This part is the output of an overload clutch in a toy's lift. One end engages a sliding gear; the other, outside the housing, drives a toothed acetal sector.

Distances run outward from the housing wall's inner face. The wall is 1.2 mm thick with a 7.2 mm hole, which carries the part. The sliding gear's face is at −2.4 mm. It has eight recesses centred on a 3.9 mm radius, 1.94 mm wide and 2.04 mm long radially at the face, 0.72 mm deep, with flanks at 55° to the face, and a spring pushes it outward with 5.9 N. The sector has 32 teeth, module 0.6, 20°, shift −0.4; it spans 2.2 to 7.2 mm, 12 mm away, and a plate closes off the space beyond.

A 2 mm knurled pin must be held in the part, as it carries gear and spring during assembly. The clutch slips at 0.046 N m. A hand forcing the sector puts an estimated 59 N on the teeth. 200,000 a year.

The part combines clutch face, bearing and pinion, so moulding it in one piece saves two joints. Nylon is tough under shock and runs well against the acetal sector.

Inside, a 10.4 mm flange bears on the wall and takes the spring's thrust. Eight ramped teeth, 0.7 mm high, fill the gear's recesses and climb out at overload. A 7 mm journal turns in the 7.2 mm hole.

The pinion has 8 teeth, shifted by +0.4 to suit the sector. It runs from 1.6 to 6.8 mm, stops 0.4 mm short of the plate and meshes over 4.6 mm. Its roots are rounded to 0.2 mm, because 59 N on one tooth bends it hard; that load has to be tested.

The 1.98 mm bore grips the pin but ends at the wall's outer face, so the toothed end stays solid.

CAD program (build123d, mm):

```python
"""Clutch pinion. z runs outward; the housing wall's inner face lies at z = 10.8."""

import cmath
import math
from functools import cache
from build123d import *

DRAFT = 0.7
PIN_PRESS = 1.98
LINK_X = (18, 20.8)  # the two faces of the plate beyond the sector
MODULE, SHIFT, BACKLASH = 0.6, 0.4, 0.07
PINION = 8
PINION_ROOT_R = 0.2
CLUTCH_X, CLUTCH_TEETH, CLUTCH_TOOTH, CLUTCH_R, CLUTCH_RAMP = 8.4, 8, 0.7, 3.9, 55
CASE_X = 12
CASE_WALL = 1.2


def spot(axis, u, v, w):
    """The point at w along the axis, with the two other coordinates in their order."""
    return Vector({"x": (w, u, v), "y": (u, w, v), "z": (u, v, w)}[axis])


def polar(centre, radius, degrees):
    p = complex(*centre) + cmath.rect(radius, math.radians(degrees))
    return p.real, p.imag


def outline(axis, points, w, grow=0.0):
    """A closed wire of lines and corner arcs across the axis, offset outward by grow."""
    at = [complex(*p[:2]) for p in points]
    count = len(at)
    ways = [(at[(k + 1) % count] - at[k]) / abs(at[(k + 1) % count] - at[k]) for k in range(count)]
    turns = [cmath.phase(ways[k] / ways[k - 1]) for k in range(count)]
    out = -1j * grow * math.copysign(1, sum(turns))
    want = [p[2] * math.tan(abs(t) / 2) if len(p) > 2 and abs(t) > 0.01 else 0 for p, t in zip(points, turns)]
    share = [min(1, 0.9 * abs(at[(k + 1) % count] - at[k]) / (want[k] + want[(k + 1) % count] or 1e-9)) for k in range(count)]
    corners = []
    for k, (p, t) in enumerate(zip(at, turns)):
        a, b, leg = ways[k - 1], ways[k], want[k] * min(share[k - 1], share[k])
        mid = (a + b) / abs(a + b)
        flat = [p - a * leg + a * out, p + mid * (1j * leg * math.tan(t / 4) + out), p + b * leg + b * out] if leg else [p + mid * out / math.cos(t / 2)]
        corners.append([spot(axis, q.real, q.imag, w) for q in flat])
    edges = []
    for corner, following in zip(corners, corners[1:] + corners[:1]):
        edges += [Edge.make_three_point_arc(*corner)] if len(corner) > 1 else []
        edges.append(Edge.make_line(corner[-1], following[0]))
    return Wire(edges)


def prism(axis, points, a, b, draft=DRAFT, grow=0.0):
    """An outline drawn from a to b along the axis; it narrows toward b by the draft."""
    if not draft:
        return Solid.extrude(Face(outline(axis, points, a, grow)), spot(axis, 0, 0, b - a))
    return Solid.make_loft([outline(axis, points, a, grow), outline(axis, points, b, grow - abs(b - a) * math.tan(math.radians(draft)))], ruled=True)


def box(u0, u1, v0, v1, r=0):
    return tuple((u, v, r) for u, v in ((u0, v0), (u1, v0), (u1, v1), (u0, v1)))


def peg(axis, centre, d, a, b, draft=DRAFT):
    """A round boss or hole, d across at a, narrowing toward b."""
    plane = Plane(spot(axis, *centre, a), z_dir=spot(axis, 0, 0, b - a))
    if not draft:
        return Solid.make_cylinder(d / 2, abs(b - a), plane)
    return Solid.make_cone(d / 2, d / 2 - abs(b - a) * math.tan(math.radians(draft)), abs(b - a), plane)


def join(*shapes):
    add(shapes, clean=False)


def cut(*shapes):
    add(shapes, clean=False, mode=Mode.SUBTRACT)


@cache
def toothed(count, root_r):
    """An involute wheel with a tooth on +x. Pinions are shifted out by as much as their wheels are shifted in."""
    shift, pressure = SHIFT if count == PINION else -SHIFT, math.radians(20)
    base, root = MODULE * count / 2 * math.cos(pressure), MODULE * (count / 2 - 1.25 + shift)
    tip = MODULE * (count / 2 + (0.85 if count == PINION else 1) + shift)
    involute = lambda a: math.tan(a) - a
    half = lambda r: math.degrees((math.pi / 2 + 2 * shift * math.tan(pressure) - BACKLASH / MODULE) / count + involute(pressure) - involute(math.acos(min(base / r, 1))))
    edges = []
    for k in range(count):
        rise, fall, following = ([polar((0, 0), r, 360 * n / count + side * half(r)) for r in (root, base, (base + tip) / 2, tip)] for n, side in ((k, -1), (k, 1), (k + 1, -1)))
        edges += [Edge.make_line(*rise[:2]), Edge.make_three_point_arc(*rise[1:]), Edge.make_line(rise[3], fall[3])]
        edges += [Edge.make_three_point_arc(*fall[:0:-1]), Edge.make_line(fall[1], fall[0]), Edge.make_line(fall[0], following[0])]
    face = Face(Wire(edges))
    return face.fillet_2d(root_r, [v for v in face.vertices() if math.hypot(v.X, v.Y) < root + 0.01]) if root_r else face


def gear(count, z0, z1, root_r=0):
    return Solid.extrude(toothed(count, root_r).moved(Pos(0, 0, z0)), (0, 0, z1 - z0))


def clutch_teeth(grow):
    """Ramps that climb out of each other when the lift is blocked."""
    tooth = prism("z", box(CLUTCH_R - 1, CLUTCH_R + 1, -0.95, 0.95), CLUTCH_X, CLUTCH_X - CLUTCH_TOOTH - grow, 90 - CLUTCH_RAMP, grow)
    return [tooth.moved(Rot(0, 0, 360 * k / CLUTCH_TEETH)) for k in range(CLUTCH_TEETH)]


with BuildPart() as pinion:
    join(peg("z", (0, 0), 10.4, CLUTCH_X, CASE_X - CASE_WALL - 0.05, 0), *clutch_teeth(0))
    join(peg("z", (0, 0), 7, CASE_X - 2, CASE_X + 0.4, 0), gear(PINION, CASE_X + 0.4, LINK_X[0] - 0.4, PINION_ROOT_R))
    cut(peg("z", (0, 0), PIN_PRESS, 7, CASE_X, 0))  # its pin carries gear and spring while the case is shut

result = pinion.part
```
